A plotter's gripper presses a pen into a fixed V groove. This is the hinged half; a spring shuts it and a small servo opens it.

Datum: the pivot's axis, x toward the fixed jaw, y away from the machine.

- Pivot: a 3 mm pin between two lugs 6.6 mm apart.
- Pen: centre at (11, 15.4), barrel 7 to 8 mm. A foam pad 10 x 20 x 3 mm, squeezed by 0.9 mm, touches it.
- Spring: 5.5 mm across, 0.5 mm wire, 0.5 N/mm, 24 mm free. It pushes toward +y from a seat at (-12, -8.4).
- Servo: axis at (-10.8, 0), horn 13 mm long, sweeping 12.5 to 14 mm above the jaw's underside; 0.06 N m in regular use.
- A flat wall lies at y = -6.4.
- Wanted: 4 N on the pen, opening 22 degrees. The next parked pen stands at (-10.7, 15.4).
- 25 a year.

For 4 N at 15.4 mm the spring must give 5.2 N at 12 mm. At 0.5 N/mm that is 10.4 mm of squeeze, which puts the tail's spring face at y = 5.2. A small cone there centres the coil.

The tail goes on to a 3 mm pin, 19.5 mm from the pivot, that stands up into the horn's path. Open, the spring reaches nearly 8 N, and the servo needs about 0.045 N m.

The claw's arm is only 4 mm wide, because at 22 degrees it passes the next pen by about 1 mm. A thin plate 20 mm high backs the pad. With no pen, a heel meets the wall after 7 degrees, so the jaw still closes on 7 mm barrels.

The jaw is printed solid in PLA on its underside, 6 mm thick, so arm and tail bend along their layers; the tail sees about 3 MPa when shut. Both pin holes are reamed.

The model, in CadQuery:

```python
"""Moving jaw. Its origin lies on the pivot. The spring bears on its tail, and its heel stops it on the flat wall when there is no pen."""

import math
import cadquery as cq

DOWEL_SEAT = 2.98
DOWEL_SLIP = 3.06
LEAD_IN = 0.4
SLIDER_Y0 = 39.2
SLIDER_T = 5
SLIDER_Y1 = SLIDER_Y0 + SLIDER_T
PEN_D = 8
PEN_Y = 69
GRIPPER_FLANGE_T = 3
SERVO_Y = 53.6
PIVOT_X = -11
CLAW_T = 6
CLAW_HUB = 9
CLAW_W = 4
CLAW_PLATE = 2.6
CLAW_H = 20
CLAW_L = 10
TAIL_L, TAIL_ANGLE, TAIL_NOSE, TAIL_Y, TAIL_W, HEEL_L = 19.5, 13.5, 6, 5.2, 3.6, 8
JAW_RANGE = (-7, 23)
JAW_SPRING_D = 5.5
JAW_SPRING_WIRE = 0.5
JAW_SPRING_ARM = 12
PAD_T = 3
PAD_SQUEEZE = 0.9
CLAW_FACE = -PEN_D / 2 + PAD_SQUEEZE - PAD_T
FRONT = (0, -1, 0)


def tail_pin(opening=0):
    """Where the tail's pin stands from the pivot when the jaw is so many degrees open."""
    angle = math.radians(TAIL_ANGLE - opening)
    return -TAIL_L * math.cos(angle), TAIL_L * math.sin(angle)


face, pen, shut = CLAW_FACE - PIVOT_X, PEN_Y - SERVO_Y, math.radians(-JAW_RANGE[0])
heel = (SLIDER_Y1 + GRIPPER_FLANGE_T - SERVO_Y + HEEL_L * math.sin(shut)) / math.cos(shut)
outline = [
    (0, heel),
    (HEEL_L, heel),
    (HEEL_L, 0),
    (face, 0),
    (face, pen + CLAW_L / 2),
    (face - CLAW_W, pen + CLAW_L / 2),
    (face - CLAW_W, TAIL_Y + TAIL_W),
    (tail_pin()[0], TAIL_Y + TAIL_W),
    (tail_pin()[0], TAIL_Y),
    (-CLAW_HUB / 2, TAIL_Y),
    (-CLAW_HUB / 2, 0),
    (0, 0),
]
hub = cq.Workplane("XY").circle(CLAW_HUB / 2).extrude(CLAW_T)
nose = cq.Workplane("XY").pushPoints([tail_pin()]).circle(TAIL_NOSE / 2).extrude(CLAW_T)
plate = cq.Workplane("XY").center(face - CLAW_PLATE / 2, pen).rect(CLAW_PLATE, CLAW_L).extrude(CLAW_H)

foot = JAW_SPRING_D / 2 - JAW_SPRING_WIRE - 0.15
spring_seat = cq.Solid.makeCone(  # centres the spring
    foot, foot - 1.5, 1.5, cq.Vector(-JAW_SPRING_ARM, TAIL_Y, CLAW_T / 2), cq.Vector(*FRONT)
)

result = (
    cq.Workplane("XY")
    .polyline(outline)
    .close()
    .extrude(CLAW_T)
    .union(hub)
    .union(nose)
    .union(plate)
    .union(cq.Workplane(obj=spring_seat))
    .copyWorkplane(cq.Workplane("XY", origin=(0, 0, CLAW_T)))
    .pushPoints([(0, 0)])
    .cskHole(DOWEL_SLIP, DOWEL_SLIP + 2 * LEAD_IN, 90)
    .pushPoints([tail_pin()])
    .cskHole(DOWEL_SEAT, DOWEL_SEAT + 2 * LEAD_IN, 90)
)
```
